- Couples a research car's centre shaft to the front gearbox's pinion shaft, and lets the two lie slightly out of line.
- All places in mm from the outer face of the pinion's bearing, along the shaft.
- Pinion shaft: 7.99 diameter, ends at 12, with a flat 3.2 from its axis between 1 and 12.
- The bearing's inner ring is 10.6 across; its outer ring must not be touched.
- Centre shaft: a 7.9 ball with a 3.0 cross pin, 12 long, centred at 21. It floats 1 each way, and this part sets the inward limit.
- Fixed posts stand 14 from the axis.
- Up to 1.32 Nm, reversing whenever the car brakes, at 1,330 rpm.
- The gearbox is drawn off the centre shaft lengthwise for service.
- One a car, 100 a year.

One 8.02 mm bore right through fits both the pinion shaft and the 7.9 mm ball, so the two ends are concentric by making. Slots 3.1 mm wide are open at the mouth, and the gearbox draws off with no pin to drive out. They end at 18.5 mm, where the cross pin stops after its 1 mm of float.

The pin touches the wall at a mean radius of about 5 mm, so each prong takes 1.32 / 0.010 = 132 N, and the pin slides there. I turn the cup from 42CrMo4, slit it and induction-harden the prongs; the hub stays soft for its thread.

An M4 set screw bears on the shaft's flat, 5 mm from the bearing. The hub is 16 mm across to give that screw 4 mm of thread, one diameter. A nose 10.4 mm wide and 1 mm long meets only the bearing's inner ring.

CAD program (CadQuery, mm):

```python
"""Drive cup. z runs along the pinion shaft from the middle of the front axle, so the outer face of the pinion's bearing lies at z = 43; a set screw holds the cup on the shaft's flat."""

import cadquery as cq

PINION_BEARINGS = (25.5, 38)
SMALL_BEARING = (8, 16, 5)
SMALL_SHOULDER = 10.4
CROSS_PIN_D = 3
SLIP = 0.02
DRIVE_CUP_Z = (PINION_BEARINGS[1] + SMALL_BEARING[2], 44, 56, 69)  # nose, hub, cup, mouth
DRIVE_CUP_D = 13
DRIVE_HUB_D = 16
DRIVE_CUP_SLOT = 3.1
CUP_SCREW_Z = 48
CENTRE_JOINT = 64
SHAFT_FLOAT = 1
CUP_SLOT_Z = CENTRE_JOINT - CROSS_PIN_D / 2 - SHAFT_FLOAT

nose, hub, cup, mouth = DRIVE_CUP_Z
land, big, r = SMALL_SHOULDER / 2, DRIVE_HUB_D / 2, (DRIVE_CUP_D - SLIP) / 2
bore = (SMALL_BEARING[0] + SLIP) / 2

drive = (
    cq.Workplane("XZ")
    .polyline([(bore, nose), (land, nose), (land, hub), (big - 0.4, hub), (big, hub + 0.4), (big, cup), (r, cup), (r, mouth - 0.4), (r - 0.4, mouth), (bore, mouth)])
    .close()
    .revolve(360, (0, 0), (0, 1))
)
screw = cq.Workplane("YZ", origin=(0, 0, CUP_SCREW_Z)).circle(4 / 2).extrude(big + 1)  # M4
slot = cq.Workplane("XY", origin=(0, 0, CUP_SLOT_Z)).rect(2 * big, DRIVE_CUP_SLOT).extrude(mouth - CUP_SLOT_Z)

result = drive.cut(screw).cut(slot)
```
